Background: the core of a nine-coil stator, standing inside a ring of twelve magnets in an underwater motor, is stacked from this sheet.
- Stack height 14 mm; 10,000 motors a year.
- Centre tube: 9.95 across, with a keyway 1.6 wide and down to radius 4.2, at 180°.
- Rotor bore: 29.6 across. The teeth's faces later get 0.35 mm of coating and resin, and at least 0.4 mm of water must remain.
- Magnets: about 0.8 T over poles 6.3 mm wide; the field alternates at up to 300 Hz.
- Each coil: 24 turns of 0.475 mm wire, laid from outside over 0.15 mm of insulation.
- Torque 0.36 N m, passed to the tube.

At 300 Hz thin sheet keeps eddy losses down, so I take M270-35A, 0.35 mm thick; 40 sheets make the 14 mm. They are stamped from strip with a self-bonding varnish, which needs no rivets through the iron.

The gap sets the outside at 28 mm. A tooth gathers up to 0.8 x 6.3 / 3.2 = 1.6 T at its 3.2 mm width. The iron behind the slots is 1.75 mm and takes half that flux, about 1.4 T.

Beside each tooth nearly 8 mm² remain for 24 turns, which need 24 x 0.475² = 5.4 mm². The slots open by 1.8 mm between the shoes; 1.5 is left after insulation, three times the wire. Slot corners have a 0.3 mm radius, for the die and for an even coating.

A tab 1.5 mm wide in the 10 mm bore enters the keyway and sets every sheet's angle.

The model, in build123d:

```python
"""Stator lamination."""

from math import cos, radians, sin
from build123d import *

CABLE_STRUT = 180
TEETH = 9
STATOR_D = 28
STATOR_BORE = 10
LAMINATION = 0.35
TOOTH_WIDTH, TOOTH_ROOT, TOOTH_NECK, SHOE_R, SLOT_MOUTH, SLOT_CORNER = 3.2, 6.6, 12.5, 13.1, 1.8, 0.3
TAB_WIDTH = 1.5
TAB_R = 4.3
TAB_CORNER = 0.2


def polar(r, angle, z=0):
    return Vector(r * cos(radians(angle)), r * sin(radians(angle)), z)


def slot_outline():
    """Corners of the slot that lies on +x, from its mouth round to its mouth."""
    half = 180 / TEETH
    side = [Vector(x, TOOTH_WIDTH / 2).rotate(Axis.Z, -half) for x in (TOOTH_NECK, TOOTH_ROOT)]
    lower = [(STATOR_D / 2 + 0.8, -SLOT_MOUTH / 2), (SHOE_R, -SLOT_MOUTH / 2), *[(p.X, p.Y) for p in side]]
    return lower + [(x, -y) for x, y in reversed(lower)]


def winding_slot(lining=0):
    with BuildSketch() as slot:
        Polygon(*slot_outline(), align=None)
        fillet(slot.vertices(), SLOT_CORNER)
        if lining:
            offset(amount=-lining)
    return slot.sketch


thick = LAMINATION

slot = winding_slot()
with BuildPart() as lamination:
    with BuildSketch():
        Circle(STATOR_D / 2)
        Circle(STATOR_BORE / 2, mode=Mode.SUBTRACT)
        with Locations(polar(TAB_R, CABLE_STRUT)):
            RectangleRounded(1.5, TAB_WIDTH, TAB_CORNER, align=(Align.MAX, Align.CENTER))
        with PolarLocations(0, TEETH):
            add(slot, mode=Mode.SUBTRACT)
    extrude(amount=thick)

result = lamination.part
```
